Four solid arms, 44.45 mm square, meet at this part in the middle of a test frame and are welded to it. Taking the tops of the frame's bars as zero, the arms' centre line is at 33 mm, and each arm is held 311 mm from the hub's axis. A clevis for the specimen is clamped against the hub from below and must turn to any angle before it is tightened; it has an M16 thread 16 mm deep, and its screw is 90 mm long with a 3 mm washer. The specimen pushes up with 0 to 10 kN without limit of cycles, so each arm carries 2.5 kN. One hub goes into each frame, four a year.

The hub needs four flat sides to weld to, a flat underside for the clevis and one hole. A sawn length of 57.15 mm square bar gives all of that, and the sides are wide enough to leave 6 mm beside each arm for the weld.

The screw sets the height. With 72 mm of hub and a 3 mm washer, 15 mm of the 90 mm screw is left for the clevis, which nearly fills its 16 mm thread without reaching beyond it. The hole is a plain 16.5 mm, so the clevis can be turned freely and is held by clamping alone.

Through that hole the section is still 40.65 mm wide and 72 mm high. An arm bends it with 2,500·311 = 778 N·m, or 22 MPa. S235 is enough, and it welds easily.

The welds are the weak spot. At the hub's side, 282.5 mm from where it is held, an arm bears 2,500·282.5 = 706 N·m, which is 48 MPa in its 44.45 mm square. EN 1993-1-9 allows 52 MPa there without limit of cycles, but only if the weld goes right through: 6 mm fillets alone would bear about 63 MPa in their throats, where it allows 26. So each arm's end must be bevelled to an edge from above and below, and welded through.

The model, in build123d:

```python
"""Spider hub. z = 0 is its underside, which lies 5 mm above the tops of the frame's bars."""

import math
from typing import NamedTuple
from build123d import *

Z = Vector(0, 0, 1)
UPRIGHT = (Align.CENTER, Align.CENTER, Align.MIN)


class Thread(NamedTuple):
    d: float
    pitch: float
    core: float  # tap drill or bore


DRILL_POINT, REAMER_SHORT = 118, 0.6


class Drilling(NamedTuple):
    """A hole that enters at a point; depth is that of its full diameter."""
    at: tuple
    along: Vector
    d: float
    depth: float
    thread: Thread = None
    tapped: float = 0
    recess: tuple = None  # flat counterbore: diameter, depth
    sink: float = 0  # countersink diameter
    reamed: bool = False
    tapers: tuple = ()  # each a row of (diameter, depth)

    @property
    def drill(self):
        """The stock drill, which leaves a reamer something to take."""
        return round(self.d - (0.2 if self.d <= 13 else 0.5), 1) if self.reamed else self.d


HUB_W = 57.15
HUB_H = 72
HUB_HOLES = [Drilling((0, 0, HUB_H), -Z, 16.5, HUB_H + 1)]


def frame(at, z, x=None):
    """A place with its z axis along z."""
    return (Plane(at, z_dir=z) if x is None else Plane(at, x_dir=x, z_dir=z)).location


def half_section(points):
    """The half section of a round piece, from (diameter, z) pairs."""
    with BuildSketch(Plane.XZ) as sketch:
        with BuildLine():
            Polyline([(d / 2, z) for d, z in points], close=True)
        make_face()
    return sketch.sketch


def solid_section(points):
    return half_section([(0, points[0][1]), *points, (0, points[-1][1])])


def drilled(holes):
    """The rooms that drill, reamer, tap, counterbore and countersink leave."""
    rooms = []
    for hole in holes:
        steps = [(hole.d, hole.depth)]
        if hole.d - hole.drill > 0.3:
            steps = [(hole.d, hole.depth - REAMER_SHORT), (hole.drill, hole.depth)]
        if hole.thread:
            steps.insert(0, (hole.thread.d, hole.tapped))
        if hole.recess:
            steps.insert(0, hole.recess)
        points, z = [(0, 0)], 0
        for d, depth in steps:
            points += [(d, z), (d, depth)]
            z = depth
        if hole.sink:
            points[1:2] = [(hole.sink, 0), (hole.d, (hole.sink - hole.d) / 2)]
        points.append((0, hole.depth + steps[-1][0] / 2 / math.tan(math.radians(DRILL_POINT / 2))))
        with BuildPart() as room:
            revolve(half_section(points), Axis.Z)
            for taper in hole.tapers:
                revolve(solid_section(taper), Axis.Z)
        rooms.append(frame(hole.at, hole.along) * room.part)
    return rooms


with BuildPart() as hub:
    Box(HUB_W, HUB_W, HUB_H, align=UPRIGHT)
    add(drilled(HUB_HOLES), mode=Mode.SUBTRACT)

result = hub.part
```
